Under a travelling robot carriage, an energy chain has to lie on something. Please design that support; one per track, 400 a year.

It rests on three square cross tubes, 100 mm wide, at −960, 0 and +960 mm along the track. Each has four M6 threads in its top, 90 mm apart across and 50 along. The chain's fixed end bracket, 110 mm wide and 80 long, is screwed to the middle tube through your part. From there the chain runs toward the minus end, and its lower run reaches between 120 and 1,120 mm out as the carriage moves. Fixed leads come in from the plus end.

Chain and leads weigh up to 10 kg/m. They must not wander sideways into the track's beams, the nearer of which stands 140 mm from the middle of those threads. Chips and dust fall on everything.

A flat 2 mm strip would sag by centimetres between tubes 960 mm apart. Turned-up sides cure that and guide the chain as well. I fold a channel from 2 mm DC01, with sides 54 mm high overall. Its second moment is about 130,000 mm⁴, so 10 kg/m bends it by less than 0.1 mm.

Inside it is 134 mm wide, which leaves 12 mm on each side of the end bracket. The sides' upper corners are rounded by 8.

At 2,040 mm long, it ends 10 mm past the outer tubes, so no end hangs free. At one end of the travel the chain's lower run therefore reaches 100 mm beyond the tray, and the chain bears that short overhang itself.

Twelve holes match the tubes' threads; eight are plain, 6.6 mm across. The middle four also hold the chain's bracket. The chain's lower run passes over the four at −960. In plain holes, M6 cap screws would stand 6 mm above the floor there, and the chain would ride up on their heads and wear. These four holes therefore have 90° countersinks 13.5 mm across, in which countersunk M6 x 10 screws lie flush. In 2 mm sheet the countersinks are still 9.5 mm across at the underside, so the heads reach into the tube. I ask the designer of the cross tubes to countersink the four threads under them to 10 mm across. Powder coating keeps off rust.

CAD program (build123d, mm):

```python
"""Cable tray."""

import math
from functools import cache
from typing import NamedTuple
from build123d import *

def level(z, way=1, x=0, y=0):
    """A face square to z that looks up (1) or down (-1)."""
    return Plane((x, y, z), (1, 0, 0), (0, 0, way))


def corners(x, y):
    return (x, y), (-x, y), (-x, -y), (x, -y)


class Thread(NamedTuple):
    pitch: float
    drill: float
    clearance: float
    head: float
    counterbore: float
    key: float


METRIC = {3: Thread(0.5, 2.5, 3.4, 5.5, 6.5, 2.5), 4: Thread(0.7, 3.3, 4.5, 7, 8, 3), 5: Thread(0.8, 4.2, 5.5, 8.5, 10, 4),
          6: Thread(1, 5, 6.6, 10, 11, 5), 8: Thread(1.25, 6.8, 9, 13, 15, 6), 10: Thread(1.5, 8.5, 11, 16, 18, 8),
          12: Thread(1.75, 10.2, 13.5, 18, 20, 10), 16: Thread(2, 14, 17.5, 24, 26, 14), 20: Thread(2.5, 17.5, 22, 30, 33, 17)}  # ISO 4762 screws, ISO 273 holes


class Holes(NamedTuple):
    """Like holes in one face. kind: "tap" (blind), "tap through", "clear", "flat" (flat-bottomed), "ream" or "pin" (reamed blind);
    sink: the counterbore's depth; run: how deep the core drill goes, where a passage lies behind the thread."""
    face: Plane
    points: tuple
    size: float
    depth: float
    kind: str
    sink: float = 0
    run: float = 0


class Bolts(NamedTuple):
    """A pattern of like screws."""
    size: int
    length: float
    points: tuple

    def clear(self, face, grip, sink=0):
        return Holes(face, self.points, self.size, grip, "clear", sink)

    def tapped(self, face, grip):
        """Blind holes for these screws after they have passed through grip."""
        return Holes(face, self.points, self.size, math.ceil(self.length - grip + 2 * METRIC[self.size].pitch), "tap")

    def tapped_through(self, face, wall):
        return Holes(face, self.points, self.size, wall, "tap through")


class Seat(NamedTuple):
    """A milled face or bore: d across, from its floor up by height. core: what is open before the cut; lead: the mouth's chamfer;
    straight: half the straight sides in x and y, if it is a rounded rectangle; island: a spigot that stays."""
    floor: Plane
    d: float
    height: float
    core: float = 0
    lead: float = 0
    straight: tuple = (0, 0)
    island: float = 0


class Rim(NamedTuple):
    """An outside edge of a face that the mill breaks by width: d across; straight: as for a Seat; half: only round the +y side, and down both straight sides."""
    face: Plane
    d: float
    width: float
    straight: tuple = (0, 0)
    half: bool = False


class Leg(NamedTuple):
    """A flat of a bent sheet: corners (x, y[, radius]), holes (x, y, d), and flanges (from, to, angle, Leg) on edges that run anticlockwise.
    A flange's x runs along its edge and its y back to the bend, so its corners have y <= 0."""
    outline: tuple
    holes: tuple = ()
    flanges: tuple = ()


class Sheet(NamedTuple):
    thickness: float
    radius: float
    base: Leg


RIM_RUN_OUT = 0.8  # the chamfer mill's point runs so far outside the edge that it breaks
CROSS_STATIONS = (-960, 0, 960)


def polygon(points):
    """A face through corners (x, y) or (x, y, radius)."""
    face = Face(Wire.make_polygon([p[:2] for p in points]))
    for x, y, radius in (p for p in points if len(p) > 2):
        face = face.fillet_2d(radius, [face.vertices().sort_by_distance((x, y, 0))[0]])
    return face


def slab(face, outline, start, stop):
    """An outline drawn on the face, from start to stop above it."""
    return Solid.extrude(face.offset(start) * outline, face.z_dir * (stop - start))


def wrap(circles, grow=0):
    """The face inside a band that runs anticlockwise round circles (x, y, radius); it passes inside those with a negative radius."""
    circles = [(Vector(x, y), r + grow) for x, y, r in circles]
    normals = []
    for (a, ra), (b, rb) in zip(circles, circles[1:] + circles[:1]):
        normals.append((b - a).normalized().rotate(Axis.Z, -math.degrees(math.acos((ra - rb) / (b - a).length))))
    edges = []
    for k, (centre, r) in enumerate(circles):
        after, r_after = circles[(k + 1) % len(circles)]
        edges.append(Edge.make_tangent_arc(centre + normals[k - 1] * r, normals[k - 1].rotate(Axis.Z, 90), centre + normals[k] * r))
        edges.append(Edge.make_line(centre + normals[k] * r, after + normals[k] * r_after))
    return Face(Wire(edges))


def drafted(face, circles, start, stop, grow_start=0, grow_stop=0):
    """A wrapped outline from start to stop above the face, grown by so much at each end."""
    return Solid.make_loft([face.offset(z) * wrap(circles, grow).outer_wire() for z, grow in ((start, grow_start), (stop, grow_stop))], ruled=True)


def spun(points, face=Plane.XY):
    """A section (radius, z[, corner radius]) revolved about the face's axis."""
    return face * Solid.revolve(Plane.XZ * polygon(points), 360, Axis.Z)


def hole_cutters(holes):
    """The room that drill, tap and counterbore leave."""
    size, depth = holes.size, holes.depth
    if holes.kind == "tap":
        core, run = METRIC[size].drill / 2, holes.run or depth + 2 * METRIC[size].pitch
        section = [(size / 2, 0), (size / 2, -depth), (core, -depth), (core, -run), (0, -run - core * math.tan(math.radians(20)))]
    elif holes.kind == "pin":
        section = [(size / 2, 0), (size / 2, -depth), (0, -depth - size / 2 * math.tan(math.radians(20)))]
    elif holes.kind == "clear":
        r, sunk = METRIC[size].clearance / 2, METRIC[size].counterbore / 2
        section = ([(sunk, 0), (sunk, -holes.sink), (r, -holes.sink)] if holes.sink else [(r, 0)]) + [(r, -depth), (0, -depth)]
    else:
        section = [(size / 2, 0), (size / 2, -depth), (0, -depth)]
    cutter = spun([(0, 0), *section])
    return [holes.face.location * Pos(x, y) * cutter for x, y in holes.points]


def seat_cutter(seat):
    r, h, lead = seat.d / 2, seat.height, seat.lead
    if any(seat.straight):
        return slab(seat.floor, wrap([(x, y, r) for x, y in dict.fromkeys(corners(*seat.straight))]), 0, h)
    mouth = [(r, h - lead), (r + lead, h)] if lead else [(r, h)]
    return spun([(seat.island / 2, 0), (r, 0), *mouth, (seat.island / 2, h)], seat.floor)


def rim_cutter(rim):
    r, depth, (x, y) = rim.d / 2 + RIM_RUN_OUT, rim.width + RIM_RUN_OUT, rim.straight
    if any(rim.straight):
        circles = [(u, v, r) for u, v in corners(x, y)]
        ring = slab(rim.face, wrap(circles, depth), -depth, 0).cut(drafted(rim.face, circles, -depth, 0, 0, -depth))
    else:
        ring = spun(((r - depth, 0), (r, -depth), (r + depth, 0)), rim.face)
    return ring.split(Plane(rim.face.origin - rim.face.y_dir * y, z_dir=rim.face.y_dir)) if rim.half else ring


def machine(features):
    """Cuts seats, rims and holes from the piece that is being built."""
    for seat in (f for f in features if isinstance(f, Seat)):
        add(seat_cutter(seat), mode=Mode.SUBTRACT)
    for rim in (f for f in features if isinstance(f, Rim)):
        add(rim_cutter(rim), mode=Mode.SUBTRACT)
    cutters = [cutter for f in features if isinstance(f, Holes) for cutter in hole_cutters(f)]
    if cutters:
        add(cutters, mode=Mode.SUBTRACT)


def leg_face(leg):
    return Face(polygon(leg.outline).outer_wire(), [Wire.make_circle(d / 2, level(0, 1, x, y)) for x, y, d in leg.holes])


def edge_frame(start, stop):
    return Pos(*start) * Rot(0, 0, math.degrees(math.atan2(stop[1] - start[1], stop[0] - start[0])))


def sheet_solids(sheet, leg, place):
    """The flats and bends of a leg and of all flanges on it."""
    t = sheet.thickness
    solids = [place * slab(Plane.XY, leg_face(leg), 0, t)]
    for start, stop, angle, flange in leg.flanges:
        edge, axis_z = place * edge_frame(start, stop), t + sheet.radius if angle > 0 else -sheet.radius
        section = Plane.XZ * polygon(((0, 0), (math.dist(start, stop), 0), (math.dist(start, stop), t), (0, t)))
        solids.append(edge * Solid.revolve(section, abs(angle), Axis((0, 0, axis_z), (-math.copysign(1, angle), 0, 0))))
        solids += sheet_solids(sheet, flange, edge * Pos(0, 0, axis_z) * Rot(-angle, 0, 0) * Pos(0, 0, -axis_z))
    return solids


def folded(sheet, features=()):
    with BuildPart() as part:
        for solid in sheet_solids(sheet, sheet.base, Location()):
            add(solid)
        machine(features)
    return part.part


def strip(length, height, holes=(), flanges=(), radius=0):
    """A rectangular flange."""
    far = [(x, -height, radius) if radius else (x, -height) for x in (0, length)]
    return Leg(((0, 0), *far, (length, 0)), holes, flanges)


def cut_holes(bolts, x=0, y=0):
    return tuple((x + u, y + v, METRIC[bolts.size].clearance) for u, v in bolts.points)


TRAY_WIDTH = 130
TRAY_LENGTH = 2040
CHAIN_SCREWS = corners(45, 25)
TRAY_BOLTS = Bolts(6, 8, tuple((x, y + v) for y in CROSS_STATIONS[::2] for x, v in CHAIN_SCREWS))  # those at -960 are countersunk, and 10 long
FIXED_END_BOLTS = Bolts(6, 25, CHAIN_SCREWS)
TRAY_FLOOR = corners(TRAY_WIDTH / 2, TRAY_LENGTH / 2)
CABLE_TRAY = Sheet(2, 2, Leg(TRAY_FLOOR, cut_holes(TRAY_BOLTS) + cut_holes(FIXED_END_BOLTS),
                             tuple((TRAY_FLOOR[a], TRAY_FLOOR[b], 90, strip(TRAY_LENGTH, 50, radius=8)) for a, b in ((3, 0), (1, 2)))))
SINK, SINK_HEIGHT = 13.5, 4  # 90 degree countersinks under the chain's lower run; they go right through the floor, and on into the tube's threads
TRAY_SINKS = [Seat(level(CABLE_TRAY.thickness - SINK_HEIGHT, 1, x, CROSS_STATIONS[0] + y), METRIC[TRAY_BOLTS.size].clearance, SINK_HEIGHT,
                   lead=(SINK - METRIC[TRAY_BOLTS.size].clearance) / 2) for x, y in CHAIN_SCREWS]


@cache
def make_cable_tray():
    return folded(CABLE_TRAY, TRAY_SINKS)


result = make_cable_tray()
```
